Needed: 100 swivel stems a year for the front casters of an outdoor robot of 16 kg.

The stem comes up from below through a plastic fork. Zero is the seat where the stem's head bears upward on a sleeve. Above it, on one axis, come the sleeve (0 to 22), a bearing (22 to 30), a spacer (30 to 56), a second bearing (56 to 64), a ring (64 to 68) and an M10 locknut 11.4 high. The bearings have 12 mm bores; sleeve and spacer have 12.1.

Below the seat the fork has a pocket 3 mm deep, 31.8 across, with two flats 27.8 apart. The stem must not turn in it while the nut is tightened. The tyre can rise to 8 mm below zero.

The worst case is a step: 500 N level at the wheel's axle, 89 mm below zero.

The step settles the material. Bending peaks in the middle of the lower bearing, 115 mm above the wheel's axle: 500 x 0.115 = 57.5 N m. The bearing's bore allows 12 mm, with a section modulus of 170 mm³, so the stress is 339 MPa. Common stainless bar would yield. Quenched and tempered 42CrMo4 holds about twice that, and zinc plating protects it outdoors.

I turn it in one piece with its head, so no joint lies in the bent length. The head is 3 mm thick and fills the pocket's depth, 5 mm clear of the tyre. It is 31 across with two milled flats at 27, which lock it in the fork, so no spanner is needed below.

The 12 mm shank ends level with the upper bearing's top. The thread's 8 mm undercut comes after that, inside the ring, where the wheel no longer bends the stem and only the nut's preload acts. The M10 thread then runs through the locknut.

The model, in FreeCAD:

```python
"""Caster stem. Its z is measured from the floor: the seat, which is zero in the brief, lies at z = 158."""

import FreeCAD as App
import Part
from FreeCAD import Vector

FORK_CROWN = 155
SOCKET_TOP = 222
STEM_HEAD = (31, 27, FORK_CROWN + 3)  # diameter, across its flats, top
STEM = [*[(r, SOCKET_TOP + z) for r, z in ((4, 17), (5, 16), (5, 4), (4, 3), (4, 0.5), (5.5, 0.5), (6, 0))], (6, STEM_HEAD[2]), (STEM_HEAD[0] / 2, STEM_HEAD[2]), (STEM_HEAD[0] / 2, FORK_CROWN)]


def turned(profile):
    """A piece revolved about z from its (radius, z) profile."""
    points = [Vector(0, r, z) for r, z in profile]
    face = Part.Face(Part.makePolygon(points + points[:1]))
    return face.revolve(Vector(0, 0, 0), Vector(0, 0, 1), 360)


piece = turned([(0, STEM[0][1]), *STEM, (0, STEM[-1][1])])
flats = Part.makeBox(40, STEM_HEAD[1], STEM[0][1] + 1, Vector(-20, -STEM_HEAD[1] / 2, 0))

result = piece.common(flats)
Part.show(result)
```
